To dry the gas in a cell-culture chamber at up to 40 °C and 70% humidity, a cold surface must close a 90 mm round hole in the 6 mm acrylic side wall, from the inside. A fan blows 20 °C room air at it through the hole. With the hole's centre as datum, a gutter on the same wall catches the drips: its mouth is 112 mm wide, reaches 11 mm out from the wall and has its rim 60 mm below the centre. The joint must hold gas at up to 1 kPa, the surface is wiped with dilute peroxide, and 150 cabinets a year need one each.

Heat has to pass from damp gas to room air through this piece, so it is aluminium, which conducts far better than the wall round it. A flat plate is enough, and it wipes clean. It is cut by laser, tumbled to take off the burr, and anodised because it is wet for much of its life.

The plate is 110 mm square. That laps the hole by at least 10 mm all round for a bed of silicone, and leaves 1 mm each side within the gutter's mouth. Its lower edge hangs 55 mm below the centre, 5 mm above the gutter's rim, so drops fall clear into it.

The thickness is 2 mm. At 1 kPa the part over the hole sees 1.24 x 0.001 x (45/2)² = 0.6 MPa, and the pressure pushes the plate onto its seat. The corners have a 4 mm radius.

CAD program (OpenSCAD, mm):

```openscad
// Condenser.

$fn = 96;

condenser_size = 110;
t = 2;
r = 4;

module rounded_square(size, r) {
    offset(r = r)
        square(size - 2 * r, center = true);
}

linear_extrude(height = t)
    rounded_square(condenser_size, r);
```
